A tracked robot's drive gearmotor hangs inside its welded steel hull and needs a firm, flat seat on the hull's side plate. Datum: the output axis.

- The side plate is 6 mm thick. The gearmotor's round face, 136 mm across, stands 12 mm inside it.
- Six M10 screws on a 120 mm circle, one of them level with the axis, come from outside through the side plate into the gearmotor.
- A bearing cartridge with a 96 mm pilot, centred by a 96.4 mm hole in the side plate, reaches through to within 1 mm of the gearmotor's face.
- The hull's floor lies 69.7 mm below the axis, and must stay clear for its own weld.
- Peak output torque is 460 N m, in both directions.
- The hull is painted after welding.
- 400 a year.

The gap to fill is 12 mm, so the seat is a 12 mm ring in S355, welded to the side plate. It is laser-cut from 15 mm plate; only the six 11 mm screw holes are drilled. Welding pulls the ring out of flat, and 12 mm plate would leave nothing to true it with. So the ring is milled back to 12 mm once the hull is welded, by a back-facing cutter put in through the side plate's hole; a facing head that swung out to the ring's full 74 mm would strike the floor. That face is masked from the paint, which would settle under the gearmotor and slacken the screws.

The bore is 98 mm. At 96.6 mm it would clear the 96 mm pilot, but by only 0.1 mm a side more than the side plate's hole does, so a ring welded on further off centre than that would push the cartridge aside. The 98 mm bore allows 0.8 mm, so the side plate alone centres the cartridge and the two holes don't fight. The screws allow less, with only 0.5 mm a side in their 11 mm holes, so close-fitting pins through two of these hold the ring in line with the side plate's screw holes while it is welded.

The outline is a 148 mm circle, 6 mm outside the gearmotor's face, which gives the weld room beside it. A full circle would reach 74 mm down and run into the floor at 69.7 mm. So the ring has flats 64 mm above and below the axis. Being symmetrical, the same piece fits left and right.

The peak torque puts 460 / (6 x 0.06) = 1.3 kN on each screw. Against 12 mm of plate that is 11 MPa of bearing pressure even without friction. The thinnest web, between bore and screw hole, is 5.5 mm.

The part in build123d (millimetres):

```python
"""Drive seat."""

from build123d import *

CLEAR = {3: 3.4, 4: 4.5, 5: 5.5, 6: 6.6, 8: 9, 10: 11, 12: 13, 16: 18}
HULL_HALF = 235
WALL = 6
INSIDE_HALF = HULL_HALF - WALL
SEAT_Y = 217
SEAT_D = 136
CARTRIDGE_PILOT = 96
CARTRIDGE_PCD = 120
CUT = Mode.SUBTRACT


def circles(d, places):
    with Locations(*places):
        Circle(d / 2, mode=CUT)


def round_of(pcd, count, start=0, z=0):
    return [Rot(0, 0, start + 360 * k / count) * Pos(pcd / 2, 0, z) for k in range(count)]


with BuildPart() as seat:
    with BuildSketch():
        Circle(SEAT_D / 2 + 6)
        Rectangle(SEAT_D + 12, SEAT_D - 8, mode=Mode.INTERSECT)
        Circle(CARTRIDGE_PILOT / 2 + 1, mode=CUT)  # wide, so that the side plate alone centres the cartridge
        circles(CLEAR[10], round_of(CARTRIDGE_PCD, 6))
    extrude(amount=INSIDE_HALF - SEAT_Y)  # cut from 15 mm plate, milled back to this once the hull is welded, and masked from the paint

result = seat.part
```
